Inside a robot's wrist, a belt pulley must drive a mitre gear on the other side of a bearing housing. This shaft joins them. z = 0 is the housing's seat on the wrist, positive toward the pulley.

- Two ball bearings 10 × 22 × 6, at z −16 to −10 and 6 to 12, with a 10 mm lip seal between them.
- Mitre gear: module 1.5, 20 teeth, mean pitch radius 12.7 mm; bore 10 and about 16 long, back at z −17 behind a 1 mm shim, teeth centred near z −32, for a 3 × 3 × 14 key and set screws.
- Pulley: bore 10, from z 16.5 to 25.5, for a 3 × 3 × 8 key; an M4 screw and washer hold it.
- Torque up to 4.5 N m at 4,400 rpm, both ways.
- Grease on the gear's side, a dry belt on the other.
- Both bearings go onto the shaft from the gear's end. The outer one then enters the housing with the shaft, from the pulley's end, and the inner one follows from the gear's end.

400 a year.

Bearings, seal, shim and gear all go on from one end, so the shaft is a plain 10 mm from z −34 up to a single collar. The collar is 13 mm across and runs from 12 to 16.5. One side stops the outer bearing's inner ring, without touching the outer ring, and the other side stops the pulley.

The shaft ends at z 25, 0.5 mm inside the pulley's bore, so the M4 screw and washer clamp the pulley and not the shaft.

The tooth force is 4.5 N m / 12.7 mm = 354 N, some 16 mm beyond the inner bearing. With the keyseat 1.8 deep, about 8.2 mm of section is left. That gives roughly 110 MPa in bending, with the gear's side and end thrust included, and 42 MPa in torsion, reversing with each turn and start. 42CrMo4 has room for that.

It is turned between chuck and tailstock. The two keyseats are then milled on the same side; the pulley's runs out at the end. Last, the bearings' seats and the seal's track are plunge-ground, since the spiral that turning leaves would pump grease past the lip in one direction.

The gear's keyseat passes through the seal at assembly, and its edges would cut the lip. They are deburred, and thin tape covers the keyseat until it is through.

CAD program (CadQuery, mm):

```python
"""Mitre shaft."""

import cadquery as cq

PITCH = 0.7
TAP_DRILL = 3.3
DRILL_POINT = 0.3  # length of a 118 degree point, in diameters
PARALLEL_KEY = (3, 3, 1.8)  # DIN 6885: width, height, depth in the shaft


def shaft_key(shaft, start, end):
    """A round-ended key, as it lies in the +x side of its shaft."""
    wide, high, sunk = PARALLEL_KEY
    return (
        cq.Workplane("YZ", origin=(shaft / 2 - sunk, 0, (start + end) / 2))
        .slot2D(end - start, wide, 90)
        .extrude(high)
    )


WRIST_SHAFT = 10
PULLEY_KEY, MITRE_KEY, KEY_GAP = 8, 14, 0.5  # the keys' lengths; a key stays this far from its shoulder, and a shaft's end from its washer
MITRE_BACK, MITRE_COLLAR = -17, 16.5  # the gear's back and the pulley's shoulder
MITRE_END = MITRE_COLLAR + KEY_GAP + PULLEY_KEY
MITRE_KEYSEATS = [(MITRE_BACK - KEY_GAP - MITRE_KEY, MITRE_BACK - KEY_GAP), (MITRE_COLLAR + KEY_GAP, MITRE_END + 2)]
THREAD, THREAD_DEPTH = 4, 10
DRILL_DEPTH = THREAD_DEPTH + 3 * PITCH

collar = (
    cq.Workplane("XY", origin=(0, 0, 12))
    .circle(13 / 2)
    .extrude(MITRE_COLLAR - 12)
    .edges("%CIRCLE")
    .chamfer(0.4)
)
shaft = (
    cq.Workplane("XY", origin=(0, 0, -34))
    .circle(WRIST_SHAFT / 2)
    .extrude(MITRE_END + 34)
    .edges("%CIRCLE")
    .chamfer(0.4)
    .union(collar)
)

for span in MITRE_KEYSEATS:
    shaft = shaft.cut(shaft_key(WRIST_SHAFT, *span))

# tapped hole in the pulley end
tapped = (
    cq.Workplane("XZ", origin=(0, 0, MITRE_END))
    .polyline([
        (0, 0),
        (THREAD / 2, 0),
        (THREAD / 2, -THREAD_DEPTH),
        (TAP_DRILL / 2, -THREAD_DEPTH),
        (TAP_DRILL / 2, -DRILL_DEPTH),
        (0, -DRILL_DEPTH - DRILL_POINT * TAP_DRILL),
    ])
    .close()
    .revolve(360, (0, 0, 0), (0, 1, 0))
)

result = shaft.cut(tapped)
```
